This central body of a hand-launched flying wing joins wings, nose, tail and equipment; 100 are needed a year. Stations run aft in millimetres from the nose ring's front face, heights from the thrust line. An 80 mm nose spigot enters 14 mm deep at station 51, and an eight-sided tail cone, 84 mm across flats, meets station 372. Two M2.5 screws hold the spigot at station 60; six more, at stations 84 and 122, hold a frame behind it that stops the battery in a crash, with 172 N. Carbon tubes cross at stations 246 (10 mm, height 2.5) and 352 (6 mm, height 0.5); each wing lifts 25 N, 230 mm out, and is locked by an M3 screw from below at station 222, 62 mm out. Trays, underside at −26, take M2 screws 51 mm apart at stations 134, 211, 226 and 355. Two lids above them turn on 1.5 mm pins at stations 116 and 367, heights 40.5 and 40. A landing runner's 16 × 1.5 mm tab enters the belly at station 302 and pulls with up to 122 N. The thrower pushes near station 272.

So many seats in one thin shell, at 100 a year, suit sintered PA12. It is built standing on its nose, so that the 80.4 mm mouth comes out round. The skin is 1 mm thick and runs from a circle into a chamfered box that matches the tail.

Frames 1.4 mm thick stand inside the skin at both tube stations, with bored sleeves at the sides, so the wings' 50 N goes into them and not into bare skin. A floor frame, 1.4 mm thick and 9 mm high, stands just ahead of the runner's tab: 122 N over its 16 × 8 mm of bonded face is about 1 MPa.

A tongue, 25 × 10 × 6 mm, reaches into each wing. Its M3 insert is set from above, so the lock screw pulls it into its seat. The lids lie on 3 mm ledges. Two recesses, 44 mm long, give the thrower's fingers a front wall to push on.

The model, in build123d:

```python
"""Fuselage."""

import math
from functools import cache
from build123d import *

THRUST_LINE = 124
SLIP, SLIDE = 0.2, 0.3                  # on the diameter of a sintered bore: for a fitting that is set or bonded in it; for a spar or pin that slides in it
SEAM = 0.3
LEAD_IN = 0.5
CLEAR = {1.6: 1.8, 2: 2.4, 2.5: 2.9, 3: 3.4}
INSERT_LENGTH = {2: 3, 2.5: 4, 3: 4}    # heat-set brass inserts, for a hole 1 larger than their thread
SUNK_HEAD = 2.24                        # ISO 10642 head over thread
HULL_R, HULL_WALL = 43, 1
HULL_FRONT, ROUND_END, BOX_START, HULL_END = 51, 96, 215, 372
BOX_HALF, BOX_FLAT = 42, 22
MOUTH_R, MOUTH_LENGTH = 40.2, 14
COLLAR_SCREW_Y, FRAME_SCREW_Y, SHELF_SCREW_Y = 60, 84, 122
NOSE_SCREWS = [(COLLAR_SCREW_Y, 0), (COLLAR_SCREW_Y, 180)]
FRAME_SCREWS = [(FRAME_SCREW_Y, a) for a in (45, 135, 225, 315)] + [(SHELF_SCREW_Y, 0), (SHELF_SCREW_Y, 180)]
INLET_Y, INLET_ANGLES, VENT = 105, (222, 234, 306, 318), (22, 4)   # cooling air
END_FRAME_DEPTH, END_FRAME_T = 5.5, 1.5
GUIDE_Y, GUIDE_X, GUIDE_Z = (165, 205), 37.8, (-14, -1)           # open hooks that keep the leads clear of the pack
NOSE_SKID_PEGS = (76, 92)
TAIL_SKID, TAIL_SKID_PEG = [(300, -43), (342, 1 - THRUST_LINE), (366, -THRUST_LINE), (HULL_END, -52)], 359   # lands first, and keeps the propeller off the ground
SKID_PEG = 3
SKID_SLOT = 4.2                         # the rear peg's slot in the hull, fore and aft
SKID_FRAME, SKID_TAB = (1.4, 10), (16, 1.5, 10)                   # a floor frame over the tail skid's front edge, and the tab that is bonded to it
SKID_TAB_Y = TAIL_SKID[0][0] + SKID_FRAME[0] + (SKID_TAB[1] + SLIP) / 2
GRIP_X, GRIP_Y, GRIP_TOP, GRIP_LENGTH = 34, 272, -13, 44          # finger recesses for the launch, under the wing
SPINE_X = 8
SPINE_SEAM = (0.5, 0.2)
DENT_Y, DENT = (318, 342), (3, 0.25)                              # in the upper side edges: width and depth
NECK_START = 442
NECK_HALF = 17
NECK_FLAT = 7
TAIL_ROWS = [(HULL_END, BOX_HALF, BOX_FLAT, BOX_HALF, BOX_FLAT), (418, 25.5, 15.5, 23.5, 12.5), (NECK_START, NECK_HALF, NECK_FLAT, NECK_HALF, NECK_FLAT)]
HATCH_SILL = 24.5
FRONT_HATCH = [(117.5, 46), (131.5, HATCH_SILL), (233.5, HATCH_SILL), (236, BOX_HALF), (236, 46)]
REAR_HATCH = [(274, 46), (274, BOX_HALF), (286, HATCH_SILL), (354, HATCH_SILL), (361, 34), (363.2, BOX_HALF), (363.2, 46)]
FRONT_HINGE, REAR_HINGE = (116, 40.5), (367, 40)
FRONT_LUG_X, REAR_LUG_X, LUG_W, LUG_R = 12.5, 14, 7, 2.2
FRONT_SEAM, REAR_SEAM = 236, 274
HINGE_PIN_D = 1.5
LEDGE = 3
STAY_D = 1
STAY_ANCHOR = (36, 21)
STAY_Y = (204, 340)                     # the rear one is near its hinge, and too short to reach the computer's fan
COAX_HOLE = 3
LATCH_SHEET, LATCH_PAD = 0.6, 2
BAIL_BAR = (-2.2, 1.15)
LATCH_PRELOAD = 0.45                    # the spring link is drawn so far into its keeper; 0.15 of it takes up the hinge's play
LEVER_W = 8.2
BAIL_WIRE = 1
LONG_KEEPER, SHORT_KEEPER = (13, 9), (8.2, 5.5)                   # from the seam to its end and to its screw
KEEPER_SINK = 0.8                       # a keeper lies so deep in the bridge, whose pocket takes the pull
MAIN_SPAR_AT, MAIN_SPAR = (246, 2.5), (10, 8, 388)                # carbon tube: outside, bore, length
JOINER_AT, JOINER = (352, 0.5), (6, 4, 318)
LOCK_X = 62
LOCK_Y = 222
LOCK_TONGUE = (25, 10, 6)
LOCK_FLOAT = 0.8
ROOT_PLUG_AT, ROOT_BLOCK, ROOT_PIN = (272, 3), (13, 8, 5), 1                            # spring pins on flat pads, which carry no shear
ROOT_WINDOW = (10.5, 5.5)
SWITCH_Y, SWITCH_ANGLE, SWITCH_SEAT, SWITCH_D = 104, 340, 41.5, 7 # low on the port side
SWITCH_WALL, SWITCH_NUT = 2, (9, 2)
TRAY_Z = -26
TRAY_SCREW_X = 25.5
BATTERY_TRAY_SCREWS = (134, 211)
RADIO_TRAY_SCREWS = (226, 355)
XT60_Y = 233
XT60_Z = 29.5
XT60_HOLES = 25
SIDES = (1, -1)
X, Y, Z = Vector(1, 0, 0), Vector(0, 1, 0), Vector(0, 0, 1)
FROM_BASE = (Align.CENTER, Align.CENTER, Align.MIN)
FROM_TOP = (Align.CENTER, Align.CENTER, Align.MAX)
CUT = Mode.SUBTRACT


def sin(angle):
    return math.sin(math.radians(angle))


def cos(angle):
    return math.cos(math.radians(angle))


def tan(angle):
    return math.tan(math.radians(angle))


def radial(angle):
    """The way out from the thrust line, from +x toward +z."""
    return Vector(cos(angle), 0, sin(angle))


def station(y):
    """A cross-section: sketched in x and z, extruded forward."""
    return Plane.XZ.offset(-y)


def rib_plane(x):
    """A side view: sketched in y and z, extruded toward the port tip."""
    return Plane.YZ.offset(x)


def pad(xs, ys, zs, mode=Mode.ADD):
    """A rectangular pad or pocket between limits."""
    with Locations((min(xs), min(ys), min(zs))):
        Box(*(abs(b - a) for a, b in (xs, ys, zs)), align=Align.MIN, mode=mode)


def boss(start, way, d, length, mode=Mode.ADD):
    """A round boss or, cut, a plain hole."""
    with Locations(Plane(start, z_dir=way)):
        Cylinder(d / 2, length, align=FROM_BASE, mode=mode)


def countersink(mouth, way, d, head, mode=Mode.ADD):
    """A 90 degree cone from the head's size at the mouth down to d, and room for the head above it."""
    with Locations(Plane(mouth, z_dir=way)):
        Cone(head / 2, d / 2, (head - d) / 2, align=FROM_BASE, mode=mode)
        Cylinder(head / 2, 1, align=FROM_TOP, mode=mode)


def bore(mouth, way, d, depth, mode=Mode.ADD):
    """A bore with a lead-in."""
    boss(mouth, way, d, depth, mode)
    countersink(mouth, way, d, d + 2 * LEAD_IN, mode)


def insert_hole(mouth, way, thread, depth, mode=Mode.ADD):
    """The seat of a heat-set insert, with room behind it for the screw's tip."""
    # The hole is the size that the insert's maker asks; the knurl, 0.5 larger, melts into it
    boss(Vector(mouth) - way, way, thread + 1, INSERT_LENGTH[thread] + 1, mode)
    boss(mouth, way, CLEAR[thread], depth, mode)


def octagon(y, half, flat, top, side, inset=0):
    half, top, flat, side = half - inset, top - inset, flat - inset * tan(22.5), side - inset * tan(22.5)
    quarter = [(half, side), (flat, top), (-flat, top), (-half, side)]
    return Wire.make_polygon([(x, y, z) for x, z in quarter + [(-x, -z) for x, z in quarter]])


@cache
def barrel(inset=0, past=0):
    """The fuselage's body: a circle that blends into the chamfered box, whose corners fade out toward the nose."""
    corner, r = math.degrees(math.atan2(BOX_FLAT, BOX_HALF)), HULL_R - inset
    angles = [turn + a for turn in (0, 90, 180, 270) for a in (corner, 90 - corner)] + [360 + corner]
    circle = Wire([Edge.make_three_point_arc(*(radial(t) * r + Y * ROUND_END for t in (a, (a + b) / 2, b))) for a, b in zip(angles, angles[1:])])
    box = [octagon(y, *TAIL_ROWS[0][1:], inset) for y in (BOX_START, HULL_END + past)]
    nose = [circle.moved(Pos(0, HULL_FRONT - past - ROUND_END, 0)), circle]
    return Solid.make_loft(nose + box, ruled=True)


def at_root_plug(start, end, width, height, mode=Mode.ADD):
    y, z = ROOT_PLUG_AT
    pad((start, end), (y - width / 2, y + width / 2), (z - height / 2, z + height / 2), mode)


def mirrored(piece):
    with BuildPart() as other:
        mirror(piece, about=Plane.YZ)
    return other.part


def hatch_outline(points, grow=0):
    with BuildSketch(rib_plane(0)) as outline:
        Polygon(*points[:-1], (points[-1][0], 60), (points[0][0], 60), align=None)
        if grow:
            offset(amount=grow, kind=Kind.INTERSECTION)
    return outline.sketch


HATCHES = [(FRONT_HATCH, FRONT_HINGE, FRONT_LUG_X, 1), (REAR_HATCH, REAR_HINGE, REAR_LUG_X, -1)]
TRAY_SCREWS = [(side * TRAY_SCREW_X, y) for y in BATTERY_TRAY_SCREWS + RADIO_TRAY_SCREWS for side in SIDES]
LATCH_PLANES = [Plane((0, seam, BOX_HALF), x_dir=-X * way, z_dir=Z) for seam, way in ((FRONT_SEAM, 1), (REAR_SEAM, -1))]
KEEPER_SCREWS = [Vector(0, y, BOX_HALF - KEEPER_SINK) for y in (FRONT_SEAM + LONG_KEEPER[1], REAR_SEAM - SHORT_KEEPER[1])]
KEEPER_FACE = BAIL_BAR[0] + BAIL_WIRE / 2 - LATCH_PRELOAD
XT60_SCREWS = [Vector(side * XT60_HOLES / 2, XT60_Y, XT60_Z) for side in SIDES]
HULL_EYES = [(1, y) for y in STAY_Y] + [(-1, STAY_Y[1])]           # for the stays, and for the rear whip's lead
ROOT_SOCKET_X = BOX_HALF - ROOT_PIN
SWITCH_AT = Y * SWITCH_Y + radial(SWITCH_ANGLE) * SWITCH_SEAT
HEAD_R = HULL_R - 0.1                                             # countersunk heads lie just inside the round skin


def keeper_plan(plane, length, grow=0):
    with BuildSketch(plane) as plan:
        with Locations((0, -length - grow)):
            Rectangle(LEVER_W - 0.4 + 2 * grow, length + grow + KEEPER_FACE + LATCH_SHEET, align=(Align.CENTER, Align.MIN))
        fillet(plan.vertices().group_by(Axis.Y)[0], 3.8 if length > SHORT_KEEPER[0] else 1)
    return plan.sketch


def grip(side, wall=0):
    """A finger recess, seen from the side; the hand throws against its front wall."""
    with BuildSketch(rib_plane(side * (GRIP_X - wall))) as outline:
        with Locations((GRIP_Y, GRIP_TOP + wall)):
            RectangleRounded(GRIP_LENGTH + 2 * wall, 40, 5 + wall, align=(Align.CENTER, Align.MAX))
    return outline.sketch


def spine_seams(ends, under):
    """Two fine grooves in the top; under is the body at their depth."""
    with BuildPart() as seams:
        for side in SIDES:
            pad((side * SPINE_X - SPINE_SEAM[0] / 2, side * SPINE_X + SPINE_SEAM[0] / 2), ends, (0, 50))
        add(under, mode=CUT)
    return seams.part


switch, skid_front = Plane(SWITCH_AT, x_dir=Y, z_dir=-radial(SWITCH_ANGLE)), TAIL_SKID[0][0]
with BuildPart() as ledges:
    for points, *_ in HATCHES:
        extrude(hatch_outline(points, LEDGE - 1), 50, both=True)
    add(barrel(2.2, 2), mode=CUT)
with BuildPart() as frames:
    for (y, z), (d, *_) in ((MAIN_SPAR_AT, MAIN_SPAR), (JOINER_AT, JOINER)):
        pad((-50, 50), (y - 0.7, y + 0.7), (-50, HATCH_SILL - 4 if y > REAR_SEAM else 50))
    pad((-50, 50), (BATTERY_TRAY_SCREWS[0] - 0.7, BATTERY_TRAY_SCREWS[0] + 0.7), (-50, HATCH_SILL - 4))
    pad((-0.6, 0.6), (NOSE_SKID_PEGS[1] + 4, skid_front), (-50, 0))     # keel from skid to skid
    add(barrel(3.5, 3), mode=CUT)
    pad((-50, 50), (skid_front, skid_front + SKID_FRAME[0]), (-50, SKID_FRAME[1] - BOX_HALF))
with BuildPart() as fittings:
    boss((0, HULL_FRONT - 2, 0), Y, 100, MOUTH_LENGTH + 2)
    for y, angle in FRAME_SCREWS:
        boss(Y * y + radial(angle) * 38, radial(angle), 10, 8)
    boss((0, 0, 0), Y, 2 * MOUTH_R, SHELF_SCREW_Y + 10, CUT)
    boss(SWITCH_AT - radial(SWITCH_ANGLE) * SWITCH_WALL, radial(SWITCH_ANGLE), SWITCH_D + 8.5, 8)
    with Locations(switch):                                   # trap for the switch's nut, open toward the nose
        with Locations((1, 0)):
            Box(11, SWITCH_NUT[0] + 2.4, SWITCH_WALL + SWITCH_NUT[1] + 1.2, align=FROM_BASE)
        with Locations((0, 0, SWITCH_WALL)):
            Box(SWITCH_NUT[0] / cos(30) + SLIP, SWITCH_NUT[0] + SLIP, SWITCH_NUT[1] + SLIP, align=FROM_BASE, mode=CUT)
    for side, y in HULL_EYES:
        pad((side * (STAY_ANCHOR[0] - 3), side * 46), (y - 1.5, y + 1.5), (STAY_ANCHOR[1] - 4, HATCH_SILL + 1.5))
    with BuildSketch(station(HULL_END + 2)):
        Rectangle(100, 100)
        add(station(0).to_local_coords(Face(octagon(0, *TAIL_ROWS[0][1:], END_FRAME_DEPTH))), mode=CUT)
    extrude(amount=END_FRAME_T + 2)
    for _, (y, z), lug_x, way in HATCHES:
        reach = lug_x + LUG_W / 2 + 1.5
        pad((-reach, reach), (y - way * (LUG_R + 1.8), y + way * 8), (z - LUG_R - SEAM - HULL_WALL, 50))
    pad((-5, 5), (FRONT_SEAM + 1, REAR_SEAM - 1), (BOX_HALF - LATCH_PAD, 50))
    for place in KEEPER_SCREWS:
        boss(place, -Z, 6.5, 4.2)
    pad([place.X for place in XT60_SCREWS], (FRONT_SEAM, MAIN_SPAR_AT[0]), (BOX_HALF - LATCH_PAD, 50))
    for x, y, z in XT60_SCREWS:                               # two posts for the pack's socket, braced to the spar's frame
        pad((x - 3.5, x + 3.5), (y, y + 5), (z - 3.5, 50))
        with BuildSketch(rib_plane(x)):
            Polygon((y + 4, z - 3.5), (y + 5, z - 3.5), (MAIN_SPAR_AT[0], BOX_HALF - 3.5), (MAIN_SPAR_AT[0], 50), (y + 4, 50), align=None)
        extrude(amount=0.8, both=True)
    for x, y in TRAY_SCREWS:
        boss((x, y, TRAY_Z), -Z, 6.5, 20)
    for side in SIDES:
        for (y, z), (d, *_) in ((MAIN_SPAR_AT, MAIN_SPAR), (JOINER_AT, JOINER)):
            boss((side * 34, y, z), X * side, d + 3.4, 12)
        pad((side * (BOX_HALF - 2.2), side * 46), (LOCK_Y - LOCK_TONGUE[1] / 2 - 1, MAIN_SPAR_AT[0]), (-6, 6))   # doubler behind the lock's tongue
        extrude(grip(side, HULL_WALL), side * 14)
        for y in GUIDE_Y:
            pad((side * (GUIDE_X - 4), side * 46), (y - 3, y + 3), (GUIDE_Z[0] - 1.6, GUIDE_Z[0]))
            pad((side * (GUIDE_X - 4), side * (GUIDE_X - 2.4)), (y - 3, y + 3), GUIDE_Z)
        at_root_plug(side * (ROOT_SOCKET_X - ROOT_BLOCK[2] - 1.2), side * 46, *(size + 2.2 for size in ROOT_BLOCK[:2]))
with BuildPart() as tongue:
    pad((BOX_HALF - HULL_WALL, BOX_HALF + LOCK_TONGUE[0]), (LOCK_Y - LOCK_TONGUE[1] / 2, LOCK_Y + LOCK_TONGUE[1] / 2), (-LOCK_TONGUE[2] / 2, LOCK_TONGUE[2] / 2))
    chamfer(tongue.edges().group_by(Axis.X)[-1], 1)
    insert_hole((LOCK_X, LOCK_Y, LOCK_TONGUE[2] / 2), -Z, 3, LOCK_TONGUE[2], CUT)     # set from above, so that the screw draws it into its seat
    countersink((LOCK_X, LOCK_Y, -LOCK_TONGUE[2] / 2), Z, CLEAR[3], CLEAR[3] + 2 * LOCK_FLOAT, CUT)
with BuildPart() as room:
    add(barrel(HULL_WALL, 1))
    for inside in (ledges, frames, fittings):
        add(inside.part, mode=CUT)
with BuildPart() as fuselage:
    add(barrel())
    add(room.part, mode=CUT)
    add([tongue.part, mirrored(tongue.part)])
    add(spine_seams((REAR_HATCH[-1][0] - 1, HULL_END), barrel(SPINE_SEAM[1], 1)), mode=CUT)
    for plane, (length, _) in zip(LATCH_PLANES, (LONG_KEEPER, SHORT_KEEPER)):
        extrude(keeper_plan(plane, length, SLIP / 2), -KEEPER_SINK, mode=CUT)
    for points, (y, z), lug_x, way in HATCHES:
        with BuildPart(mode=CUT):
            extrude(hatch_outline(points), 50, both=True)
            add(barrel(HULL_WALL + 0.1, 1), mode=CUT)
        extrude(hatch_outline(points, -LEDGE), 50, both=True, mode=CUT)
        for side in SIDES:
            pad((side * (lug_x - LUG_W / 2 - SEAM), side * (lug_x + LUG_W / 2 + SEAM)), (y - way * (LUG_R + 0.7), y + way * 14), (z - LUG_R - SEAM, 50), CUT)
        boss((-50, y, z), X, HINGE_PIN_D + SLIDE, 100, CUT)     # right through, to drive the pin in and out
    with BuildPart(mode=CUT):                                 # holes
        countersink((0, HULL_FRONT, 0), Y, 2 * MOUTH_R, 2 * (MOUTH_R + LEAD_IN))
        for y, angle in NOSE_SCREWS + FRAME_SCREWS:
            boss(Y * y + radial(angle) * HEAD_R, -radial(angle), CLEAR[2.5], 5)
            countersink(Y * y + radial(angle) * HEAD_R, -radial(angle), CLEAR[2.5], SUNK_HEAD * 2.5)
        boss(SWITCH_AT, -radial(SWITCH_ANGLE), SWITCH_D + SLIP, 6)
        boss(SWITCH_AT, radial(SWITCH_ANGLE), SWITCH_D + 6.5, 5)
        for angle in INLET_ANGLES:
            with BuildSketch(Plane(Y * INLET_Y + radial(angle) * 38, x_dir=Y, z_dir=radial(angle))):
                SlotOverall(*VENT)
            extrude(amount=10)
        for side in SIDES:
            for (y, z), (d, *_) in ((MAIN_SPAR_AT, MAIN_SPAR), (JOINER_AT, JOINER)):
                bore((side * BOX_HALF, y, z), -X * side, d + SLIDE, 10)
            at_root_plug(side * (ROOT_SOCKET_X - ROOT_BLOCK[2]), side * 46, *(size + SLIP for size in ROOT_BLOCK[:2]))
            at_root_plug(side * 30, side * 46, *ROOT_WINDOW)
            extrude(grip(side), side * 14)
            for y in DENT_Y:
                out, r = radial(90 - side * 67.5), DENT[0] ** 2 / (8 * DENT[1])
                with Locations(Vector(side * BOX_HALF, y, BOX_FLAT) + out * (r - DENT[1])):
                    Sphere(r, rotation=(90, 0, 90 * side))
        with BuildSketch(Plane.XY.offset(-HULL_R - 1)):           # the front opening places each skid, and a slot lines it up
            with Locations((0, NOSE_SKID_PEGS[0])):
                Circle((SKID_PEG + SLIP) / 2)
            with Locations((0, SKID_TAB_Y)):
                Rectangle(SKID_TAB[0] + SLIP, SKID_TAB[1] + SLIP)
            with Locations((0, NOSE_SKID_PEGS[1]), (0, TAIL_SKID_PEG)):
                SlotOverall(SKID_SLOT, SKID_PEG + SLIP, rotation=90)
        extrude(amount=4)
        with BuildSketch(Plane.XY.offset(-BOX_HALF)):             # leads the tab in
            with Locations((0, SKID_TAB_Y)):
                Rectangle(*(size + SLIP + 2 * LEAD_IN for size in SKID_TAB[:2]))
        extrude(amount=LEAD_IN, taper=45)
        for place in XT60_SCREWS:
            insert_hole(place, Y, 3, 5)
        for x, y in TRAY_SCREWS:
            insert_hole((x, y, TRAY_Z), -Z, 2, 4.2)
        for seam, way in ((FRONT_SEAM, 1), (REAR_SEAM, -1)):     # the ledges give way to the latches' pads
            pad((-5.5, 5.5), (seam - way * LEDGE / 2, seam - way * 10), (BOX_HALF - 6, 50))
        for place in KEEPER_SCREWS:
            insert_hole(place, -Z, 2, 5)
        for side, y in HULL_EYES:
            boss((side * STAY_ANCHOR[0], y - 2, STAY_ANCHOR[1]), Y, STAY_D + 0.6 if side > 0 else COAX_HOLE, 4)

result = fuselage.part
```
